We need the straight member between a robot arm's shoulder and elbow.

- **Datum:** the shoulder's joint face, z along the arm; the elbow's face is at z = 280.2 mm.
- **Ends:** each is bonded into a metal collar with an 86.3 mm socket. The sockets run from z = 10 to 36 and from z = 244.2 to 270.2.
- **Cross pins:** one 6 mm pin per end goes through the wall, at z = 18 on 90° and at z = 262.2 on -90°. A jig sets the joint faces before the glue cures, so the pins need a little play here.
- **Inside:** two 2.7 mm wires and a 1.8 mm pair, which take half a turn on the way.
- **Load:** 250 N m of bending or twist when a brake slips. The arm should be light and stiff.
- **Surroundings:** humid, hosed down.
- **Number:** 200 a year.

A round tube resists bending in every direction as well as twist, and leaves its middle to the wires. Drawn tube of aluminium 6061-T6 needs only facing, chamfers and two holes.

The outside is 86 mm, which leaves 0.15 mm all round for glue without machining the surface. With a 3 mm wall the section modulus is 15,700 mm³, so 250 N m of bending gives 16 MPa and the same twist 8 MPa. Even three times as much at the edge of a pin hole is far below the alloy's yield, about 275 MPa. The tube weighs 0.55 kg.

The floors of the two sockets lie 260.2 mm apart. A tube of that length would leave the jig no play lengthwise: cut slightly long, it would hold the joint faces apart. So the tube is 259.6 ±0.2 mm long and stops 0.3 mm short of each floor; even the longest leaves 0.4 mm in all. The pin holes are 6.1 mm, to give the jig its play. Both are drilled in one jig, so that they lie exactly opposite each other. The 0.5 mm chamfers keep the edges from scraping off the glue on the way in.

CAD program (FreeCAD, mm):

```python
"""Upper tube."""

import FreeCAD as App
import Part
from FreeCAD import Vector

LEAD = 0.5
SLIDE = 0.1
SHOULDER_OFFSET = 148.4
UPPER_ARM = 425


class Large:
    """Joints 1 to 3. z runs from the output face toward the cap; the side port looks along -x."""
    barrel = 76  # output face to the port's axis
    port = SHOULDER_OFFSET - barrel


UPPER_TUBE_D = 86
TUBE_WALL = 3
COLLAR_FLOOR = 10
LINK_PIN = (6, 8)
LINK_PIN_Z = 18
UPPER_SPAN = UPPER_ARM - 2 * Large.port
END_PLAY = 0.3  # from each end of the tube to its socket's floor, so that the jig alone sets the joint faces
UPPER_TUBE_END = UPPER_SPAN - COLLAR_FLOOR - END_PLAY  # the tube is cut to 259.6 +-0.2


def half_section(*corners):
    """Half section of a round piece through corners (diameter, z)."""
    points = [Vector(d / 2, 0, z) for d, z in corners]
    return Part.Face(Part.makePolygon(points + points[:1]))


def radial(d, z, angle=0):
    """The plane that touches a diameter at this height and angle, and looks outward."""
    turn = App.Placement(Vector(0, 0, 0), App.Rotation(Vector(0, 0, 1), angle))
    return turn * App.Placement(Vector(d / 2, 0, z), App.Rotation(Vector(0, 1, 0), 90))


UPPER_PIN = radial(UPPER_TUBE_D, LINK_PIN_Z, 90)
UPPER_TUBE_PINS = [UPPER_PIN, radial(UPPER_TUBE_D, UPPER_SPAN - LINK_PIN_Z, -90)]


def pin_holes(seats, fit):
    """The holes of the links' cross pins, tight in the collars"""
    pin = Part.makeCylinder((LINK_PIN[0] + fit) / 2, 23, Vector(0, 0, -8))
    return [pin.transformed(seat.toMatrix()) for seat in seats]


def tube_section(d, end):
    start = COLLAR_FLOOR + END_PLAY
    bore = d - 2 * TUBE_WALL
    return half_section(
        (bore, start),
        (d - 2 * LEAD, start),
        (d, start + LEAD),
        (d, end - LEAD),
        (d - 2 * LEAD, end),
        (bore, end),
    )


part = tube_section(UPPER_TUBE_D, UPPER_TUBE_END).revolve(Vector(0, 0, 0), Vector(0, 0, 1), 360)
for hole in pin_holes(UPPER_TUBE_PINS, SLIDE):
    part = part.cut(hole)

result = part
Part.show(result)
```
